Two disc springs load the slip clutch in a prosthetic thumb. Design the part that compresses them and lets the fitter set the slip torque to 1.25 Nm.

Measure z along the clutch's spigot from the middle of its wheel. The spigot carries an M6 × 0.5 thread from z = -5.5 up to the wheel. The springs are 12 mm outside and 6.2 mm in the bore. Under their working force of 500 N the lower one's outer rim lies at z = -3.44, facing down. A bearing's flange, which doesn't turn with the spigot, begins at z = -5.5. The pocket is 13.2 mm across.

The fitter can reach the part only before the spigot goes into the hand. The setting must stay put for years of hand use. 200 a year.

Only 2.06 mm lie between the spring's rim and the bearing flange, so this is a thin round nut, 1.9 mm thick. It keeps 0.16 mm of clearance from the flange.

It is 12.5 mm across: the 12 mm rim rests fully on it, and 0.35 mm stays free all round in the pocket. The fine thread has nearly four turns in this thickness. Spread over them, 500 N gives only about 20 MPa of shear, and the 0.5 mm pitch makes the torque easy to set.

A hexagon that carries the whole 12 mm rim would be 13.9 mm across its corners, too wide for the pocket. Two 1.2 mm holes, 9 mm apart, take a pin spanner from below. Thread-locking glue keeps the setting.

The nut is turned from 303 stainless bar, which cuts cleanly and doesn't rust, and the holes are drilled in a jig.

The model, in CadQuery:

```python
"""Clutch nut. Through two disc springs it presses the greased bronze wheel onto the spigot's cone with 500 N. It is set to a slip torque of 1.25 Nm.
Origin in the middle of its upper face, which lies at z = -3.44 on the spigot."""

import cadquery as cq

CAP_HOLE_D = 1.2
CLUTCH_THREAD = 6
CLUTCH_NUT = (12.5, 1.9)
CLUTCH_NUT_HOLE_R = 4.5


d, thick = CLUTCH_NUT
result = (
    cq.Workplane("XY")
    .circle(d / 2)
    .circle(CLUTCH_THREAD / 2)
    .pushPoints([(-CLUTCH_NUT_HOLE_R, 0), (CLUTCH_NUT_HOLE_R, 0)])
    .circle(CAP_HOLE_D / 2)
    .extrude(-thick)
)
```
